The forearm of a welding robot rolls ±150° on a shaft driven by a reducer, with 137 N m of torque at peak and about 270 N m of bending at the front bearing. Measured forward from the reducer's output face (76 mm pilot, 12 M4 and a 4 mm dowel on 64 mm), a 50 × 80 × 16 ball bearing sits from 88 to 104 mm, a 50 mm lip seal runs at 111.5 to 119.5, and the forearm's 50 mm bore runs from 122 to an end wall at 146, held by eight M5 screws and two 5 mm dowels on a 40 mm circle. Four 5 mm cables coiled round the shaft must get inside it between reducer and bearing, through a slit rubber grommet that is bought for a 48 × 20 mm slot and keeps them off its edges, a plastic tube's 34 × 5 mm collar is trapped at the reducer, and 1,200 shafts are made a year.

Torque, bending, a bearing seat and a seal track on one tube point to steel, so it is turned from C45 bar. Seat and seal track are ground, and the track is induction hardened.

The 30 mm bore leaves a 10 mm wall at the 50 mm end, just enough for M5 threads on the 40 mm circle with 2.5 mm either side. The dowels stand at 0° and 135°, so the forearm fits only one way round.

An 82 mm flange with a shallow rim centres on the reducer, and a recess in it traps the tube's collar. The stem is 48 mm. A 55 mm collar with a ramp gives the bearing's inner ring a shoulder. One slot, 48 × 20 mm, lets the cables in; it is cut through one side only, so the opposite wall stays whole.

The part in FreeCAD (millimetres):

```python
"""Hollow shaft."""

import math
import FreeCAD as App
import Part
from FreeCAD import Vector


def polar(radius, angle):
    return radius * math.cos(math.radians(angle)), radius * math.sin(math.radians(angle))


def spots(z, points):
    """The mouths of holes at the height z."""
    return [Vector(x, y, z) for x, y in points]


def ring(z, pcd, count, start=0):
    """The mouths of a circle of holes."""
    return spots(z, [polar(pcd / 2, start + 360 * k / count) for k in range(count)])


# the places 248, 130, 288 and 191 below count forward from the elbow's axis, and the reducer's output face lies at 142
LEAD = 0.5  # lead-in chamfer of bores and spigots
PILOT_PLAY = 0.03
TIGHT = 0.02
SNUG = 0.006
PITCH = {3: 0.5, 4: 0.7, 5: 0.8, 6: 1, 8: 1.25, 10: 1.5, 12: 1.75, 16: 2}
CLEAR = {3: 3.4, 4: 4.5, 5: 5.5, 6: 6.6, 8: 9, 10: 11, 16: 18}
DOWEL = {"d": 4}
REAM_STOCK = 0.2
ROLL_WAVE = {"flange": (115, 9), "out": (76, 21), "out_pcd": 64, "out_count": 12}
WAVE_RECESS = 2
HOUSING_NOSE = 248
ROLL_SEAT = 130
ROLL_UNIT = ROLL_SEAT - ROLL_WAVE["flange"][1]
ROLL_BEARING = (50, 80, 16)
NOSE_PILOT = 1.5
NOSE_FLOAT = 0.5
NOSE_SEAT = NOSE_PILOT + ROLL_BEARING[2] + 2 * NOSE_FLOAT
ROLL_BEARING_AT = HOUSING_NOSE + NOSE_FLOAT - NOSE_SEAT
SHAFT_FROM, SHAFT_TO = ROLL_UNIT + ROLL_WAVE["out"][1], 288
SHAFT_BORE, SHAFT_FLANGE, SHAFT_STEM, SHAFT_COLLAR = 30, (82, 9), 48, (55, 3, 9)  # the collar: diameter, wide, length of its ramp
SHAFT_SLOT = (191, 48, 20)
SHAFT_PCD, SHAFT_SCREWS = 40, 8
SHAFT_END_HOLES = ring(SHAFT_TO - SHAFT_FROM, SHAFT_PCD, SHAFT_SCREWS, 22.5)
SHAFT_DOWEL = {"d": 5, "long": 12, "out": 5, "at": [polar(SHAFT_PCD / 2, a) for a in (0, 135)]}  # they carry the forearm's torque, and let it on one way only
LINER = {"collar": (34, 5)}


def turned(points):
    """The outline (radius, height) revolved about the z axis."""
    corners = [Vector(r, 0, z) for r, z in points]
    face = Part.Face(Part.makePolygon(corners + corners[:1]))
    return face.revolve(Vector(0, 0, 0), Vector(0, 0, 1), 360)


def drilled(holes, d, depth):
    return [Part.makeCylinder(d / 2, depth, hole - Vector(0, 0, depth)) for hole in holes]


def tapped(holes, m, depth):
    """Blind threads, drilled three pitches deeper."""
    return drilled(holes, m, depth) + drilled(holes, m - PITCH[m], depth + 3 * PITCH[m])


def reamed(holes, d, depth):
    """Blind holes for dowels, drilled a little deeper."""
    return drilled(holes, d, depth) + drilled(holes, round(d - REAM_STOCK, 1), depth + 1)


def output_dowel(w, z):
    """Between two screws of a strain wave unit's output."""
    return ring(z, w["out_pcd"], 1, 180)


def hollow_shaft_profile():
    """The reducer's output face lies on z = 0. The nose bearing sits on a k5 journal against the collar."""
    (flange, thick), journal, end, long = SHAFT_FLANGE, (ROLL_BEARING[0] + 2 * SNUG) / 2, (ROLL_BEARING[0] - PILOT_PLAY) / 2, SHAFT_TO - SHAFT_FROM
    pilot, way, collar, seat = ROLL_WAVE["out"][0] / 2 + PILOT_PLAY / 2, SHAFT_BORE / 2, LINER["collar"], ROLL_BEARING_AT - SHAFT_FROM
    return [(way, collar[1]), (collar[0] / 2, collar[1]), (collar[0] / 2, 0), (pilot, 0), (pilot, LEAD - WAVE_RECESS), (pilot + LEAD, -WAVE_RECESS),
            (flange / 2, -WAVE_RECESS), (flange / 2, thick),
            (SHAFT_STEM / 2 + LEAD, thick), (SHAFT_STEM / 2, thick + LEAD), (SHAFT_STEM / 2, seat - sum(SHAFT_COLLAR[1:])),
            (SHAFT_COLLAR[0] / 2, seat - SHAFT_COLLAR[1]), (SHAFT_COLLAR[0] / 2, seat), (journal, seat), (journal, seat + ROLL_BEARING[2]),
            (end, seat + ROLL_BEARING[2] + 1), (end, long - 1), (end - 1, long), (way + LEAD, long), (way, long - LEAD)]


def shaft_dowels():
    return spots(SHAFT_TO - SHAFT_FROM, SHAFT_DOWEL["at"])


def wave_output_holes(w, z):
    return ring(z, w["out_pcd"], w["out_count"], 180 / w["out_count"])


def shaft_slot():
    """From the shaft's axis out through the +y side."""
    at, long, wide = SHAFT_SLOT
    middle, r = at - SHAFT_FROM, wide / 2
    low, high = middle - long / 2 + r, middle + long / 2 - r
    a, b, c, d = Vector(-r, 0, low), Vector(-r, 0, high), Vector(r, 0, high), Vector(r, 0, low)
    wire = Part.Wire([
        Part.LineSegment(a, b).toShape(),
        Part.Arc(b, Vector(0, 0, high + r), c).toShape(),
        Part.LineSegment(c, d).toShape(),
        Part.Arc(d, Vector(0, 0, low - r), a).toShape(),
    ])
    return Part.Face(wire).extrude(Vector(0, SHAFT_STEM, 0))


shaft = turned(hollow_shaft_profile())
shaft = shaft.cut(drilled(wave_output_holes(ROLL_WAVE, SHAFT_FLANGE[1]), CLEAR[4], SHAFT_FLANGE[1]) + tapped(SHAFT_END_HOLES, 5, 12))
shaft = shaft.cut(drilled(output_dowel(ROLL_WAVE, SHAFT_FLANGE[1]), DOWEL["d"] - TIGHT, SHAFT_FLANGE[1])
                  + reamed(shaft_dowels(), SHAFT_DOWEL["d"] - TIGHT, SHAFT_DOWEL["long"] - SHAFT_DOWEL["out"]))
shaft = shaft.cut(shaft_slot())

result = shaft
Part.show(result)
```
